- Lifts a quarter of a 55 g indoor toy quadcopter, turning anticlockwise seen from above.
- Sits directly on a motor shaft 1.0 mm across, whose end is at z 33.3 above the floor. A fixed collar of 2.1 mm radius surrounds the shaft up to z 30.
- Hover: 13.8 g at 15,700 rpm, with 0.63 mN m. Flat out: 25 g at 21,000 rpm. The motor stalls at 2.5 mN m.
- At blade height, the nearest point of the guard is 32 mm from the axis. The next propeller's axis is 67 mm away.
- It hits walls and fingers, and a child must be able to replace it by hand.
- A clockwise partner flies beside it. The two must be easy to tell apart; arms for this hand carry a raised dot underneath.
- Two in each craft, 200,000 a year.

PP bends where a stiffer plastic would snap, and it accepts a tight bore, so this is an injection moulding with a parting that follows the blades' twist.

The disc is 58.5 mm across, leaving 2.7 mm to the guard. Pitch is 30 mm: at 15,700 rpm it advances 7.9 m/s, against a downwash of about 4.6 m/s. Near the hub the blade angle is held at 30 degrees. Blades have 5% camber, a round nose and a 0.2 mm tail, and thin from 1.0 mm at the root to 0.75 mm at the tip.

The bore is 0.94 mm, so the shaft is gripped without glue or screw. A 1 mm web stops on the shaft's end and sets the hub 0.6 mm above the collar; a 0.4 mm vent through it lets the air out during pressing. One pip under each blade matches the dot on the arm.

The part in FreeCAD (millimetres):

```python
"""Anticlockwise propeller."""

import FreeCAD as App
import Part
from FreeCAD import Vector
import math

HEIGHT = 35
SHAFT_D = 1
MOTOR_FACE = 28.3
SHAFT_LENGTH = 5
SHAFT_TOP = MOTOR_FACE + SHAFT_LENGTH
PROP_R, PROP_PITCH, PROP_STEEPEST, PROP_CAMBER = 29.25, 30, 30, 0.05
HUB_R, HUB_UNDERSIDE, NECK_R, HUB_BOTTOM, HUB_HOLE, BLADE_Z = 2.1, 31.3, 1.4, 30.6, 0.8, 32.8
HUB_BORE = SHAFT_D - 0.06
HUB_WEB = 1
HUB_VENT = 0.4
BLADE_ROWS = [(1, 1.6, 1), (4.5, 2.55, 1), (8, 3.35, 1), (11.5, 3.8, 0.95), (15, 3.95, 0.95), (18.5, 3.9, 0.9), (22, 3.65, 0.85),
              (25.5, 3.15, 0.85), (27.6, 2.7, 0.8), (28.7, 2.2, 0.8), (PROP_R, 1.7, 0.75)]  # a thinner blade wouldn't fill
BLADE_SPANS = (BLADE_ROWS[:-2], BLADE_ROWS[-3:])  # the blade, and its rounded tip
AEROFOIL = [(0.03, 0.5), (0.12, 0.85), (0.33, 1), (0.6, 0.97), (0.8, 0.85)]  # share of the chord from the nose, share of the thickness
TRAILING_EDGE = 0.2
PIP_D = 0.9
PIP_HEIGHT = 0.2
BLADE_PIP_R = 6.5


def turned(*outline, rounds=()):
    """A solid of revolution about Z from (radius, height) corners; rounds: (corner's index, radius)."""
    points = [Vector(r, 0, z) for r, z in outline]
    profile = Part.Face(Part.makePolygon(points + points[:1]))
    part = profile.revolve(Vector(0, 0, 0), Vector(0, 0, 1), 360)
    for index, radius in rounds:
        r, z = outline[index]
        rim = [e for e in part.Edges if isinstance(e.Curve, Part.Circle)
               and abs(e.Curve.Radius - r) < 1e-5 and abs(e.Curve.Center.z - z) < 1e-5]
        part = part.makeFillet(radius, rim)
    return part


def pip(x, z):
    """A small raised dot under a face at that height."""
    dot = turned((0, z + 0.7), (PIP_D / 2 + 0.03, z + 0.7), (PIP_D / 2, z - PIP_HEIGHT), (0, z - PIP_HEIGHT), rounds=[(2, 0.15)])
    return dot.translated(Vector(x, 0, 0))


def camber_point(radius, half, share):
    """On the cambered chord at one radius, a share of the way from nose to tail, for an anticlockwise blade along +X."""
    rise = half * min(PROP_PITCH / (2 * math.pi * radius), math.tan(math.radians(PROP_STEEPEST)))
    t = 1 - 2 * share
    return Vector(radius, half * t, BLADE_Z + rise * t + 2 * half * PROP_CAMBER * (1 - t * t))


def blade_section(radius, half, thick):
    """An aerofoil with a round nose and a thin tail."""
    stations = [(share, thick * part) for share, part in AEROFOIL] + [(1, TRAILING_EDGE)]
    back, face = ([camber_point(radius, half, share) + Vector(0, 0, side * height / 2) for share, height in stations] for side in (1, -1))
    run = [math.sqrt(share) for share, _ in stations]
    skin = Part.BSplineCurve()
    skin.interpolate(Points=[*back[::-1], camber_point(radius, half, 0), *face],
                     Parameters=[*(1 - s for s in run[::-1]), 1.0, *(1 + s for s in run)])
    return Part.Wire([skin.toShape(), Part.makeLine(face[-1], back[-1])])


def hub_bore():
    """For the 1 mm motor shaft: a lead-in, a press fit, and a web that stops on the shaft's end."""
    r = HUB_BORE / 2
    return turned((0, HUB_BOTTOM), (r + 0.2, HUB_BOTTOM), (r, HUB_BOTTOM + 0.25), (r, SHAFT_TOP), (0, SHAFT_TOP))


def hub_hole():
    """The hole in the hub's top, and the vent through the web."""
    web_top = SHAFT_TOP + HUB_WEB
    return turned((0, SHAFT_TOP), (HUB_VENT / 2, SHAFT_TOP), (HUB_VENT / 2 + 0.02, web_top), (HUB_HOLE / 2 - 0.02, web_top), (HUB_HOLE / 2, HEIGHT), (0, HEIGHT))


def opposite(shape):
    """The same shape half a turn round the shaft."""
    return shape.rotated(Vector(0, 0, 0), Vector(0, 0, 1), 180)


def propeller_body():
    """Hub and blades, to turn anticlockwise."""
    main, tip = (Part.makeLoft([blade_section(*row) for row in rows], True, False, False, 8) for rows in BLADE_SPANS)
    blade = main.fuse(tip).removeSplitter()
    body = turned((0, HUB_BOTTOM), (NECK_R - 0.02, HUB_BOTTOM), (NECK_R, HUB_UNDERSIDE), (HUB_R, HUB_UNDERSIDE), (HUB_R, HEIGHT - 0.8), (HUB_R - 0.03, HEIGHT), (0, HEIGHT),
                  rounds=[(5, 0.35)])
    body = body.fuse(blade).fuse(opposite(blade)).removeSplitter()
    return body.cut(hub_bore()).cut(hub_hole())


mark = pip(BLADE_PIP_R, BLADE_Z - 0.5)
propeller = propeller_body().fuse(mark).fuse(opposite(mark)).removeSplitter()

result = propeller
Part.show(result)
```
